Design the front body cover of an indoor cleaning robot, 300 a year, which keeps splashes off the electronics and takes knocks from trolleys. Heights are from the floor. A sensor slot must stay open from 232 to 262 mm. Above, the cover meets a hood whose edge climbs from 747 mm at the nose to about 960 at the sides; behind, it meets side panels along a seam that leans back as it rises. The body is about 645 mm wide at its foot and widest 390 mm behind the nose. Four distance sensors with 16 mm spigots sit about 574 mm up, 140 and 291 mm either side of the middle.

A cover this large, at 300 a year, doesn't repay an injection tool. I form it from ABS sheet over a single tool and trim it on a router; the wall is 4 mm, and paint finishes it.

Forming needs a shape that comes off the tool in one direction. The shell ends ahead of the body's widest line, so it opens all the way to its rear edge and draws off forward. The leaning seam stays within that limit at every height.

The lower edge is cut level at 262 mm to keep the sensor slot free. The top edge follows the hood 1.5 mm below it, and the side seams have the same gap, which hides small errors of forming. Four 16.2 mm holes take the sensors' spigots. No fixing is formed into the sheet: the inside stays smooth, so that brackets can be bonded to it.

The model, in build123d:

```python
"""Front shell. z is the height from the floor. The robot drives toward -y; at the foot its nose lies at about y = -350.
u is the angle round the body in degrees: 0 at the nose, 90 at the widest line on its left (+x)."""

import math
from bisect import bisect
from functools import cache
from build123d import *

WAIST = 40  # y of the widest line
BODY = [  # z, front, fullness in front, fullness behind
    (240, -350, 5.9, 4.6), (400, -351, 5.4, 4.5), (570, -342, 4.7, 4.35), (760, -324, 3.9, 4.2), (950, -308, 3.25, 4.1), (1200, -284, 2.4, 3.55)]
FLANK_AT, SIDE_LEAN, BACK_AT, REAR_LEAN = (240, 324), 3.7, (570, 370), 7  # z and half width, z and y of the back; both lean in, and more so at the top
FOOT = 262
RIM = [(0, 747), (17, 752), (31, 770), (42, 802), (53, 845), (65, 893), (80, 943), (102, 991), (122, 1029), (145, 1048), (180, 1052)]  # u, z of the hood's edge
SEAM = [(240, -133), (418, -118), (535, -102), (745, -57), (958, 19), (1030, 50)]  # z, y of the front shell's edge
SHOULDER, SHOULDER_NOSE, SHOULDER_H = 9, 3, 75  # the step in to the hood
WALL, GAP = 4, 1.5


def through(table, x, column=1):
    """A smooth curve through a table's rows that never overshoots them."""
    k = min(max(bisect(table, (x,)) - 1, 0), len(table) - 2)
    rate = lambda i: (table[i + 1][column] - table[i][column]) / (table[i + 1][0] - table[i][0])

    def slope(i):
        p, q = rate(max(i - 1, 0)), rate(min(i, len(table) - 2))
        return 2 * p * q / (p + q) if p * q > 0 else 0

    h, a, b = table[k + 1][0] - table[k][0], table[k][column], table[k + 1][column]
    t = (x - table[k][0]) / h
    if not 0 <= t <= 1:
        return a + t * h * slope(k) if t < 0 else b + (t - 1) * h * slope(k + 1)
    return (1 + 2 * t) * (1 - t) ** 2 * a + t * (1 - t) ** 2 * h * slope(k) + t * t * (3 - 2 * t) * b + t * t * (t - 1) * h * slope(k + 1)


def ease(t):
    t = min(max(t, 0), 1)
    return t * t * (3 - 2 * t)


def ramp(t, soft):
    """Nought below zero and t above it, with a rounded knee."""
    return max(t, 0) if abs(t) >= soft else (t + soft) ** 2 / (4 * soft)


def girth(z):
    """Half width, front, rear and the two fullnesses of the body at a height."""
    top = ramp(z - 1000, 120)
    half = FLANK_AT[1] - math.tan(math.radians(SIDE_LEAN)) * (z - FLANK_AT[0]) - 0.065 * top
    rear = BACK_AT[1] - math.tan(math.radians(REAR_LEAN)) * (z - BACK_AT[0]) - 0.1 * top - 0.036 * ramp(530 - z, 60)
    return half, through(BODY, z), rear, through(BODY, z, 2), through(BODY, z, 3)


def steps(*marks):
    """From, step, to, step, to ...: evenly spaced values."""
    out = [marks[0]]
    for step, to in zip(marks[1::2], marks[2::2]):
        start, count = out[-1], max(round(abs(to - out[-1]) / step), 1)
        out += [start + (to - start) * k / count for k in range(1, count + 1)]
    return out


def plan(u, half, front, rear, n_front, n_rear, inset=0):
    """x, y on a rounded outline."""
    s, c = math.sin(math.radians(u)), math.cos(math.radians(u))
    depth, n = (WAIST - front, n_front) if c > 0 else (rear - WAIST, n_rear)
    r = (abs(s) ** n + abs(c) ** n) ** (-1 / n)
    return (half - inset) * r * s, WAIST - (depth - inset) * r * c


def off_nose(u):
    return abs((u + 180) % 360 - 180)


def rim(u):
    return through([(-RIM[1][0], RIM[1][1]), *RIM, (360 - RIM[-2][0], RIM[-2][1])], off_nose(u))


def dome(u, z, inset=0, share=1):
    """A point of the plain hood; with a smaller share of the shoulder's step, of the body under it."""
    inset += share * (SHOULDER_NOSE + (SHOULDER - SHOULDER_NOSE) * ease(off_nose(u) / 70))
    return (*plan(u, *girth(z), inset), z)


def flank(u, z, inset=0):
    """A point of the plain body, with its shoulder."""
    return dome(u, z, inset, ease(0.8 * (1 + (z - rim(u)) / SHOULDER_H)) / ease(0.8))


def front(u, v):
    """The front shell: v runs from 0 at its foot to 1 under the hood."""
    return flank(u, FOOT + (rim(u) - GAP - FOOT) * v)


def inward(surface, u, v, depth=0):
    """The point that lies depth under a surface, and the outward normal there."""
    at = lambda du, dv: Vector(surface(u + du, v + dv))
    dv = max(0.002, abs(v) / 2000)
    normal = (at(0.05, 0) - at(-0.05, 0)).cross(at(0, dv) - at(0, -dv)).normalized()
    return at(0, 0) - normal * depth, normal


@cache
def normals(surface, us, v):
    return [inward(surface, u, v) for u in us]


def skin(surface, us, vs, depth, ring=False):
    """The face that lies depth under a surface, lofted through one section for each v."""
    rows = [normals(surface, tuple(us[:-1] if ring else us), v) for v in vs]
    face = Shell.make_loft([Wire(Edge.make_spline([p - n * depth for p, n in row], periodic=ring, parameters=us)) for row in rows]).face()
    cubic = face.geom_adaptor().VDegree() <= 3  # only a cubic loft stays fair between its sections
    return face if cubic else skin(surface, us, [vs[0], (vs[0] + vs[1]) / 2, *vs[1:]], depth, ring)


def layer(surface, us, vs, outer=0, inner=WALL, ring=False):
    """A solid wall between two depths under a surface."""
    top, under = skin(surface, us, vs, outer, ring), skin(surface, us, vs, inner, ring)
    borders = [e for e in top.edges() if not ring or e.is_closed]
    edges = [Face.make_surface_from_curves(e, under.edges().sort_by(lambda g: (g @ 0.5 - e @ 0.5).length)[0]) for e in borders]
    return Solid(Shell([top, under, *edges])).fix()


def prism(plane, *runs, reach=500):
    """A cutter square to the plane, bounded by runs of points: a curve through each run of three or more, lines between."""
    runs = [[tuple(plane.to_local_coords(Vector(p)))[:2] for p in run] for run in runs]
    with BuildPart() as cutter:
        with BuildSketch(plane):
            with BuildLine():
                for run, after in zip(runs, (*runs[1:], runs[0])):
                    if len(run) > 1:
                        Spline(*run) if len(run) > 2 else Line(*run)
                    Line(run[-1], after[0])
            make_face()
        extrude(amount=reach, both=True)
    return cutter.part


def solve(function, low, high):
    """Where a function passes through zero."""
    rising = function(high) > 0
    for _ in range(36):
        middle = (low + high) / 2
        low, high = (low, middle) if (function(middle) > 0) == rising else (middle, high)
    return middle


def u_at(y, z, surface=flank):
    return solve(lambda u: surface(u, z)[1] - y, 20, 160)


def seam_line(side, shift):
    return [flank(side * u_at(through(SEAM, z) + shift, z), z) for z in steps(240, 40, 1040)]


FRONT_US, FRONT_VS = steps(-92, 3, 92), steps(-0.1, 0.1, 0.7, 0.05, 0.8, 0.02, 1)


def trimmed(blank, *keep, less=()):
    with BuildPart() as piece:
        add(blank)
        for cutter in keep:
            add(cutter, mode=Mode.INTERSECT)
        for cutter in less:
            add(cutter, mode=Mode.SUBTRACT)
    return piece.part


SIDES = (1, -1)
UP = (0, 0, 1)
BEHIND = (0, 1, 0)
BEND = 1.5  # inside radius of a bend, in thicknesses
GUARD_Y = 410
GUARD_T = 4
GUARD_HALF = 150
WING = 14
TAIL_SONAR = (52, 207)
OVALS = [(25, 573), (54.8, 575), (85, 575)]  # u, z of the sensors' oval housings; the pair in front lies level, and the last pair sits on the side panels
OVAL_SPIGOT = 16


def aim(at, axis, x=None):
    """A place with its z along an axis."""
    return Plane(Vector(at), x_dir=x, z_dir=Vector(axis)).location


def on(surface, u, v, depth=0):
    """A place on a cover, with z outward and x level."""
    point, normal = inward(surface, u, v, depth)
    return aim(point, normal, Vector(UP).cross(normal))


def on_wing(side, along, z):
    """On the outside of a tail guard's wing, with x toward its tip."""
    bend = (1 + BEND) * GUARD_T
    return Pos(side * GUARD_HALF, GUARD_Y + GUARD_T - bend, z) * Rot(0, 0, -side * WING) * aim((side * along, bend, 0), BEHIND, (side, 0, 0))


OVAL_PLACES = {(u, s): on(flank, s * u, z) * Rot(0, 0, 90 * (u > 45)) for u, z in OVALS for s in SIDES}
OVAL_PLACES |= {(180, s): on_wing(s, *TAIL_SONAR) for s in SIDES}  # these sit on a guard at the robot's tail, not on this cover, and look back for docking


def outline_face(points):
    """A face through corners (x, y) or (x, y, radius)."""
    if isinstance(points, Face):
        return points
    face = Face(Wire.make_polygon([p[:2] for p in points]))
    for x, y, *r in points:
        if r and r[0]:
            face = face.fillet_2d(r[0], [face.vertices().sort_by_distance((x, y, 0))[0]])
    return face if face.normal_at().Z > 0 else -face


def lathe_body(outside, inside=None):
    bore = inside[::-1] if inside else [(0, outside[-1][1]), (0, outside[0][1])]
    with BuildPart(mode=Mode.PRIVATE) as body:
        with BuildSketch(Plane.XZ):
            add(outline_face([(d / 2, z) for d, z in outside + bore]))
        revolve(axis=Axis.Z)
    return body.part


def cutter(place, width, height, r, reach=30):
    with BuildPart(mode=Mode.PRIVATE) as opening:
        with BuildSketch(Plane(place)):
            RectangleRounded(width, height, r)
        extrude(amount=reach, both=True)
    return opening.part


def splined(body):
    """The same body in splines, for cutting a sculpted wall."""
    return body.solid().transform_geometry(Matrix())


def drills(holes):
    """Cutters for holes (place on the outer face, diameter, countersink)."""
    cone = lambda d, sink: [(d, -14), (d, (d - sink) / 2), (sink + 2, 1), (sink + 2, 3)] if sink else [(d, -14), (d, 8)]
    return [at * (splined(lathe_body(cone(d, sink))) if sink else lathe_body(cone(d, 0))) for at, d, sink in holes]


def front_holes():
    return [(at, OVAL_SPIGOT + 0.2, 0) for (u, _), at in OVAL_PLACES.items() if u < 70]


ahead = prism(Plane.YZ, seam_line(1, -GAP / 2), [(0, -400, 1040), (0, -400, 240)])

result = trimmed(layer(front, FRONT_US, FRONT_VS), ahead, cutter(Pos(0, 0, FOOT + 500), 900, 900, 1, 500), less=drills(front_holes()))
```
